- In this tube R134a boils at about -15 °C and cools a plate for wax blocks, which must be even within 3 K at 1500 W/m².
- Positions: x from the unit's centre line, y from its front, z from the underside of the aluminium spreader.
- Spreader: 8 mm thick, x ±212.5, y 58 to 262. A groove will be milled to suit the tube, whose axis lies at z = 0.
- Inlet: a bush with a 6.35 mm spigot, 8 mm long, is brazed into the tube's end at x = 198, y = 282, from the rear.
- Outlet: an accumulator neck of 8.04 mm bore, mouth at x = -168, y = 336, facing -x. The tube goes 8 mm in.
- Keep clear of six 14 mm posts at x = 0 and ±176, y = 100 and 220, and of a probe at x = 88 behind y = 236.
- Test pressure 25 bar. Everything is then foamed in for good.
- Yearly need: 300.

Nobody can reach this tube once it is foamed in, so it is one unbroken length of about 2.2 m, brazed only at its ends. Copper conducts well, brazes easily and bends cold on a CNC bender.

The 7.94 × 0.75 mm size follows from the joints: its 6.44 mm bore takes the 6.35 mm spigot, and its outside fits the 8.04 mm neck. At 25 bar the wall sees 2.5 × 6.44 / (2 × 0.75) = 11 MPa, well under the yield of soft copper.

Ten runs lie 44 mm apart. Midway between them the spreader is 1500 × 0.022² / (2 × 167 × 0.008) = 0.3 K warmer. An even number of runs brings both ends out at the rear, where bush and accumulator are. The posts stand midway between runs, 11 mm clear of the tube, and the probe enters between two runs that are joined only at the front.

Every bend has a radius of 22 mm, half the pitch, so one bending die makes them all.

The part in build123d (millimetres):

```python
"""Evaporator. Here z counts from the bench under the unit: the brief's z = 0 lies at z = 73."""

from build123d import *

PLATE_Z = 82
SKIN = 1
SPREADER_T = 8
SPREADER_Z = PLATE_Z - SKIN - SPREADER_T
TUBE_D = 7.94
TUBE_WALL = 0.75
LINE_R = 12.5
SOCKET = 8
RUNS = 10
RUN_PITCH = 44
RUN_Y = (70, 250)
FEED_X = (RUNS - 1) * RUN_PITCH / 2
FEED_Y = 282
ACCUMULATOR_X = -168
ACCUMULATOR_Y = 336
RUN_X = [FEED_X - i * RUN_PITCH for i in range(RUNS)]
TURNS = [(x, RUN_Y[i % 2], SPREADER_Z) for i in range(RUNS - 1) for x in RUN_X[i:i + 2]]
EVAPORATOR = [(FEED_X, FEED_Y, SPREADER_Z), *TURNS, (-FEED_X, ACCUMULATOR_Y, SPREADER_Z), (ACCUMULATOR_X + SOCKET, ACCUMULATOR_Y, SPREADER_Z)]


def centre_line(points, radius=LINE_R):
    with BuildLine() as line:
        FilletPolyline(points, radius=radius)
    return line.wire()


path = centre_line(EVAPORATOR, RUN_PITCH / 2)
d = TUBE_D
wall = TUBE_WALL

with BuildPart() as part:
    with BuildSketch(Plane(path @ 0, z_dir=path % 0)):
        Circle(d / 2)
        if wall:
            Circle(d / 2 - wall, mode=Mode.SUBTRACT)
    sweep(path=path)

result = part.part
```
